A portable wire feeder needs a side plate that also carries the wire spool. All sizes in mm, back from the front edge and up from the deck.

- Spool spindle: one M10 screw at (398, 180). Spool, hub and wire weigh 9.6 kg, centred 95 from the plate's inner face; bumps of 2 g.
- The spool is 300 across.
- A tray meets the inner face up to height 23.4, from x 3 to 435; a lifting bar, 19 across, at (176, 255); a button panel sloping up from (0, 172) at 32.5°.
- Two water couplings, thread M16, nuts 19 across flats, at (40, 100) and (40, 128).
- Hose clip, M6, at (340, 80). From there the leads must pass inside between x 200 and 280, at heights 30 to 90.
- Spatter and knocks; 120 a year.

The spool hangs from one side, so this plate works as a bracket. At 2 g, 188 N at 95 mm gives 18 N m, which bends the plate across its thickness. A slanting post rises from the sill to the spindle, about 66 mm wide at its narrowest. In 9.53 mm S235 the stress is about 18 MPa.

Stiffness sets the thickness. The spool leans by about 3 mrad, or 0.45 mm at its rim. Half the plate would let it lean eight times as far, more than 3 mm.

Between the post and the front part the plate is cut down to a sill, and the leads enter through that gap. The clip's thread lies midway across the post. The front part carries the couplings in 16.5 mm holes, 28 mm apart, so their nuts can turn; it also has a window 50 mm wide. One laser-cut blank does all this without a separate spool bracket.

CAD program (FreeCAD, mm):

```python
"""Far cheek."""

import math

import FreeCAD as App
import Part
from FreeCAD import Vector

THICK_PLATE = 9.53
FEEDER_L = 435
FEEDER_KNEE, FEEDER_TOP, FEEDER_RIDGE, FEEDER_BACK, FEEDER_SILL = 172, 269, 152, 198, 26
CHEEK_Z = 2
SPOOL_AT = (398, 180)
WATER_COUPLINGS = [(40, 100), (40, 128)]
FEEDER_CLIP_AT = (340, 80)
CLEARANCE = {2.5: 2.9, 3: 3.4, 4: 4.5, 5: 5.5, 6: 6.6, 8: 9, 10: 11}


def outline(points):
    """A closed outline. A third number rounds that corner."""
    corners = []  # start, middle and end of each arc, or the bare corner
    for i, p in enumerate(points):
        corner = Vector(p[0], p[1], 0)
        if len(p) < 3:
            corners.append([corner])
            continue
        radius = p[2]
        before, after = points[i - 1], points[(i + 1) % len(points)]
        back = (Vector(before[0], before[1], 0) - corner).normalize()
        ahead = (Vector(after[0], after[1], 0) - corner).normalize()
        half = back.getAngle(ahead) / 2
        reach = radius / math.tan(half)
        inward = (back + ahead).normalize()
        corners.append([corner + back * reach,
                        corner + inward * (radius / math.sin(half) - radius),
                        corner + ahead * reach])

    edges = []
    for i, corner in enumerate(corners):
        if len(corner) == 3:
            edges.append(Part.Arc(*corner).toShape())
        edges.append(Part.LineSegment(corner[-1], corners[(i + 1) % len(corners)][0]).toShape())
    return Part.Face(Part.Wire(edges))


def holes(points, d):
    """Cutters for round holes through the plate."""
    return [Part.makeCylinder(d / 2, THICK_PLATE + 2, Vector(px, py, -1)) for px, py in points]


def cheek_outline():
    return [(FEEDER_BACK, FEEDER_TOP, 10), (FEEDER_RIDGE, FEEDER_TOP, 20), (0, FEEDER_KNEE, 20), (0, CHEEK_Z), (FEEDER_L, CHEEK_Z)]


x, z = SPOOL_AT
# the spool's post behind the spool
cheek = outline(cheek_outline() + [(FEEDER_L, FEEDER_SILL), (x - 45, FEEDER_SILL, 8), (x + 45, z + 28, 20), (x - 30, z + 28, 20), (x - 125, FEEDER_SILL, 8),
                                   (FEEDER_BACK, FEEDER_SILL, 8)]).extrude(Vector(0, 0, THICK_PLATE))
window = outline([(70, 95, 8), (120, 95, 8), (120, 175, 8), (70, 145, 8)])
window.translate(Vector(0, 0, -1))
cutters = [window.extrude(Vector(0, 0, THICK_PLATE + 2))]
cutters += holes([SPOOL_AT], CLEARANCE[10])
cutters += holes(WATER_COUPLINGS, 16.5)
cutters += holes([FEEDER_CLIP_AT], 6)

result = cheek.cut(cutters)
Part.show(result)
```
